- Job: join bellows, metal end cup, guide bush and drive housing at the fixed end of a variable vacuum capacitor's bellows. It is part of the vacuum wall and carries 60 A at 13.56 MHz.
- All positions are from the bellows' outer end, outward positive.
- Bellows: 41 mm bore, 2 mm cuff, lying at negative positions.
- Copper cup: 1.2 mm wall from 1.8 to 3 mm, with a 42 mm hole; flat inside to 52 mm diameter.
- Aluminium housing: rests on the cup at 3 mm, has a 42 mm mouth 6 mm deep, then an M40 x 1.5 thread from 9 to 18 mm.
- Guide: 20.98 mm shank through the centre, 24 mm head bearing at 16 mm with up to 540 N inward.
- The housing can pull outward with 380 N.
- Each sweep moves 40 cm³ of air in or out of the bellows.
- Brazed, then baked at 400 °C. 1,000 a year.

Four parts must share one axis, so I turn all their seats on one piece. Oxygen-free copper suits the current, the vacuum and the braze to bellows and cup.

A 40.95 mm spigot, 3 mm long, enters the bellows' cuff. The 49 mm land is 1.8 mm thick and lies flat against the inside of the cup, which gives a broad ring of braze. A 41.95 mm register then passes through the cup's hole and 3 mm into the housing's mouth, so one diameter centres both.

Beyond it stands the M40 x 1.5 neck, ending at 16 mm, where the guide's head lands. The head's 540 N on the ring between 21 and 24 mm is about 5 MPa, low enough for soft copper.

Two 3 mm holes on a 29 mm circle let the bellows breathe. They start 1 mm outside the guide's head, so it can't cover them.

The model, in OpenSCAD:

```openscad
// End ring.

$fn = 96;

BRAZE_GAP = 0.05;
CUP_WALL = 1.2;
CROWN_AT = 145;
PLATE_AT = 52.5;
HUB_L = 7;
BELLOWS_BORE = 41;
BELLOWS_L = 82.5;
SEAT_D = BELLOWS_BORE - BRAZE_GAP;  // the cuffs lap these
SEAT_L = 3;
BELLOWS_AT = PLATE_AT + HUB_L;
REGISTER_D = 42;
REGISTER_H = 3;
LAND_D = 49;
NECK_D = 40;
NECK_L = 10;
RING_AT = BELLOWS_AT + BELLOWS_L;
RING_T = CROWN_AT - CUP_WALL - RING_AT;
RING_L = CROWN_AT + REGISTER_H + NECK_L - RING_AT;
BREATHER_D = 3;
BREATHER_CIRCLE = 29;
BREATHERS = 2;
GUIDE_D = 21;
EDGE = 0.4;  // chamfer on turned edges
eps = 0.01;

// The turned outside, solid to the axis.
module body() {
    land_r = LAND_D / 2;
    register_r = (REGISTER_D - BRAZE_GAP) / 2;  // centres the cup and the housing
    register_top = RING_L - NECK_L;
    neck_r = NECK_D / 2;
    seat_r = SEAT_D / 2;

    rotate_extrude()
        polygon([
            [0, -SEAT_L],
            [seat_r - EDGE, -SEAT_L],
            [seat_r, -SEAT_L + EDGE],
            [seat_r, 0],
            [land_r, 0],
            [land_r, RING_T],
            [register_r, RING_T],
            [register_r, register_top - EDGE],
            [register_r - EDGE, register_top],
            [neck_r, register_top],
            [neck_r, RING_L - 3 * EDGE],
            [neck_r - 3 * EDGE, RING_L],
            [0, RING_L]
        ]);
}

// A hole of diameter d along the whole ring.
module through_hole(d) {
    translate([0, 0, -SEAT_L - eps])
        cylinder(d = d, h = SEAT_L + RING_L + 2 * eps);
}

difference() {
    body();
    through_hole(GUIDE_D);
    for (i = [0 : BREATHERS - 1])  // the bellows breathes through these
        rotate([0, 0, i * 360 / BREATHERS])
            translate([BREATHER_CIRCLE / 2, 0, 0])
                through_hole(BREATHER_D);
}
```
